Please design the piece that joins a drone's folding arm to its pivot. Datum: the vertical pivot axis and the arm's axis.

The pivot is a 5.96 mm steel pin between two plates, 18 mm above and below the arm's axis. A 1.6 mm nylon washer lies against each plate, and the upper one needs 0.7 mm more for a wave washer. The arm is a 25 x 23 mm carbon tube whose end is 22 mm from the pivot. A 3 mm spring pin, 30 mm from the pivot and square to the arm from above, sets its rotation. The tube must be removable; other parts hold it from 58 mm out.

Two 2.5 mm and two 1.5 mm leads enter the tube near the pivot, always on the inside of the bend. Half the arms fold left, half right. In flight the pivot end presses down with 111 N. Outdoors; 160 a year.

One piece has to be both a hinge and a removable clamp, so I mill it from 6061 and anodise it. The nose is 12 mm wide and 32.1 mm high, which fills the gap between the washers and leaves the wave washer its 0.7 mm.

The tube enters a 25 mm socket and stops on a shoulder 22 mm from the pivot. The body is 29 mm across, a 2 mm wall. A 2 mm slit along one side is drawn shut by two M3 screws in a lug, threaded in its lower half. The spring pin has its own 3 mm hole.

A 12 x 24 mm window goes right through the nose, so the same sleeve serves arms that fold either way. It leaves bars 3.7 and 4.4 mm thick. With 111 N shared between them, the thinner one bends at about 55 x 6 / 27 = 12 MPa, which is low for this alloy. The window's corners have a 3.5 mm radius. Its edges on both sides of the nose, and the front edge of the 20 mm wire bore behind it, are rounded to 0.5 mm. On sharp ones, folding and vibration would rub the leads until the insulation is cut and the supply shorts. In front of the wire bore the nose is bored out to 21.4 mm, so that the rounding runs all the way round. That leaves at least 3.8 mm of metal, no less than the thinner bar. The edge of this wider bore stands 0.7 mm back from the leads' bore, and is blended by hand before the sleeve is anodised.

CAD program (CadQuery, mm):

```python
"""Root sleeve. It turns about z; the tube enters along x, and two screws draw the slit shut."""

import cadquery as cq

M3_CLEAR = 3.4
LEAD_IN = 0.4
TUBE_D = 25
TUBE_FROM = 82
PIVOT_R = 60
PIN_D = 6
WASHER_T = 1.6
WAVE_GAP = 0.7
KEY_PIN = (3, 6)
GAP = 36
ROOT_CLAMP = 90
NOSE_W, NOSE_H, NOSE_BACK, NOSE_CORNER = 12, GAP - 2 * WASHER_T - WAVE_GAP, 6, 1
SLEEVE_D, SLEEVE_FROM, SLEEVE_TO = 29, 19, 52
LUG_OUT, LUG_H, LUG_BLEND, PINCH_Y, PINCH_X = 21, 14, 6.5, 16.5, (32, 45)
SLIT, SLIT_FROM = 2, 24
WIRE_WINDOW, WIRE_WINDOW_X, WIRE_WINDOW_R, WIRE_BORE = (12, 24), 12, 3.5, 20
WIRE_EDGE, WIRE_RELIEF = 0.5, 21.4  # rounding where the leads bend in, and the wider bore in the nose that makes room for it


def bosses(points, diameter, start, end, plane="XY"):
    """Round bosses between two levels of a plane."""
    return cq.Workplane(plane).workplane(offset=start).pushPoints(points).circle(diameter / 2).extrude(end - start)


CENTRE = [(0, 0)]


def clamp_body():
    length = SLEEVE_TO - SLEEVE_FROM
    lug = cq.Workplane("XY").box(length, LUG_OUT, LUG_H).translate((SLEEVE_FROM + length / 2, -LUG_OUT / 2, 0))
    junctions = cq.selectors.BoxSelector(
        (SLEEVE_FROM, -SLEEVE_D / 2, -LUG_H), (SLEEVE_TO, -1, LUG_H)
    )
    return (
        bosses(CENTRE, SLEEVE_D, SLEEVE_FROM, SLEEVE_TO, "YZ")
        .union(lug)
        .faces("<Y").edges("|X").fillet(1)
        .edges("|X").edges(junctions).fillet(LUG_BLEND)
    )


def nose():
    return (
        cq.Workplane("YZ", origin=(-NOSE_BACK, 0, -WAVE_GAP / 2))
        .rect(NOSE_W, NOSE_H)
        .extrude(NOSE_BACK + SLEEVE_FROM)
        .edges("|X").fillet(NOSE_CORNER)
    )


window = (
    cq.Workplane("XY")
    .box(WIRE_WINDOW[0], 2 * NOSE_W, WIRE_WINDOW[1])
    .edges("|Y").fillet(WIRE_WINDOW_R)
    .translate((WIRE_WINDOW_X, 0, 0))
)
window_rim = cq.selectors.BoxSelector(
    (WIRE_WINDOW_X - WIRE_WINDOW[0] / 2 - 0.5, -NOSE_W, -WIRE_WINDOW[1] / 2 - 0.5),
    (WIRE_WINDOW_X + WIRE_WINDOW[0] / 2 + 0.5, NOSE_W, WIRE_WINDOW[1] / 2 + 0.5),
    boundingbox=True,
)

sleeve = (
    nose()
    .cut(window)
    .faces("|Y").edges(window_rim).fillet(WIRE_EDGE)
    .cut(bosses(CENTRE, WIRE_RELIEF, WIRE_WINDOW_X, SLEEVE_FROM, "YZ"))  # its edge is blended by hand
    .union(clamp_body())
    .cut(bosses(CENTRE, TUBE_D, TUBE_FROM - PIVOT_R, SLEEVE_TO, "YZ"))
    .cut(bosses(CENTRE, WIRE_BORE, WIRE_WINDOW_X, SLEEVE_TO, "YZ"))
    .edges("%CIRCLE")
    .filter(lambda e: abs(e.radius() - WIRE_BORE / 2) < 1e-4 and e.Center().x < SLEEVE_FROM + 1)
    .fillet(WIRE_EDGE)
    .cut(bosses(CENTRE, PIN_D, -GAP, GAP))
    .faces(">Z").edges("%CIRCLE").chamfer(LEAD_IN)
    .faces(">X").edges("%CIRCLE")
    .filter(lambda e: abs(e.radius() - TUBE_D / 2) < 1e-4)
    .chamfer(LEAD_IN)
)

slit = (
    cq.Workplane("XZ")
    .center(SLEEVE_TO, 0)
    .slot2D(2 * (SLEEVE_TO - SLIT_FROM), SLIT)
    .extrude(LUG_OUT)
)
pinch = [(x, -PINCH_Y) for x in PINCH_X]
sleeve = (
    sleeve.cut(slit)
    .cut(bosses(pinch, M3_CLEAR, 0, GAP))
    .cut(bosses(pinch, 6, LUG_H / 2, GAP))
    .cut(bosses(pinch, 3, -GAP, 0))
    .cut(bosses([(ROOT_CLAMP - PIVOT_R, 0)], KEY_PIN[0], 0, GAP))
)

result = sleeve
```
